- Sweeps dust off four guide rods ahead of the rollers of a saw's sliding carriage. One sits at each end of the moving roller cage.
- Datum: middle of the cage's end face, at the height of the rollers' axles. The rods, 12 mm in diameter, run square to that face, 70 mm to each side and 27 mm above and below.
- The rollers have 90 degree vees and touch each rod at 45 degrees to both sides of the point nearest to the datum's level. These tracks must be swept.
- It is held against the cage by a steel plate 156 x 36 mm, with M5 screws 40 mm to each side of the datum. Their holes in the cage are 5.5 mm, and the cage hangs 0.15 mm low on the rollers' axles and can move 0.3 mm to each side between the rollers.
- Room: 25 mm above and below the datum, 90 mm to each side.
- Speed along the rods is about 0.15 m/s. The rods run dry, in fine wood dust.
- The whole loaded carriage has to move with 40 N, so the drag must stay small.
- 600 a year.

Felt is soft enough to follow a dry rod with little drag, and it holds fine dust. One strip, 5 mm thick, wipes all four rods; it is die-cut with its notches and screw holes in one stroke.

The strip is 160 x 48 mm. Each notch is part of a 10 mm circle about the rod's centre, so the felt presses on the 12 mm rod by 1 mm. An 11.6 mm circle would press by 0.2 mm and add less to the push, but that isn't enough for sure contact. With 5.5 mm screw holes the felt could shift 0.25 mm on its screws and the screws 0.25 mm in the cage, which itself hangs 0.15 mm low. That is 0.65 mm in all, so the felt could stand 0.45 mm clear of the upper rods. Its screw holes are therefore 5 mm, so that it sits on its screws without play. The cage can also move 0.3 mm sideways. Square to a roller track, the cage's shift is then (0.15 + 0.3) x cos 45° = 0.32 mm. The screws add most when one sits high in its cage hole and the other low. The felt then tilts, and at a rod, 70 mm out and 27 mm up, that makes 0.25 x (70 + 27) / 40 x cos 45° = 0.43 mm. So the felt can shift 0.75 mm from a track, which leaves little more than 0.2 mm for errors of cutting; check with a spring balance that the loaded carriage still moves with 40 N.

The height follows from the roller tracks. They lie 27 - 6 x cos 45° = 22.8 mm from the middle, and the felt reaches 24 mm, so it is high enough for both tracks of every rod. A strip 45 mm high would miss them. At 48 mm it still clears the profiles by 1 mm, and the lower one by 0.35 mm when it tilts and one end sits 0.15 + 0.25 x 80 / 40 = 0.65 mm low.

The steel plate backs the felt up to 18 mm from the middle. On that side only about 3 mm of it stands free before the rod, so it doesn't fold over when the cage reverses.

The part in OpenSCAD (millimetres):

```openscad
// Rod wiper.

$fn = 96;

GUIDE_D = 12;
GUIDE_Y = [-362, -222];
ROLLER_REACH = 27;
FELT_T = 5;
WIPER_SCREWS = [[-40, 0], [40, 0]];

// Rectangle centred on the origin, with rounded corners.
module frame(length, width, r) {
    offset(r = r)
        square([length - 2 * r, width - 2 * r], center = true);
}

module discs(points, d) {
    for (p = points)
        translate(p)
            circle(d = d);
}

// sweeps the four guide rods ahead of the rollers
module rod_wiper() {
    rods = [for (y = GUIDE_Y) y - (GUIDE_Y[0] + GUIDE_Y[1]) / 2];

    linear_extrude(height = FELT_T)
        difference() {
            frame(rods[1] - rods[0] + 20, 48, 2);
            discs(WIPER_SCREWS, 5);  // no play on the M5 screws
            discs([for (x = rods, y = [-ROLLER_REACH, ROLLER_REACH]) [x, y]], GUIDE_D - 2);  // presses on the rods by 1
        }
}

rod_wiper();
```
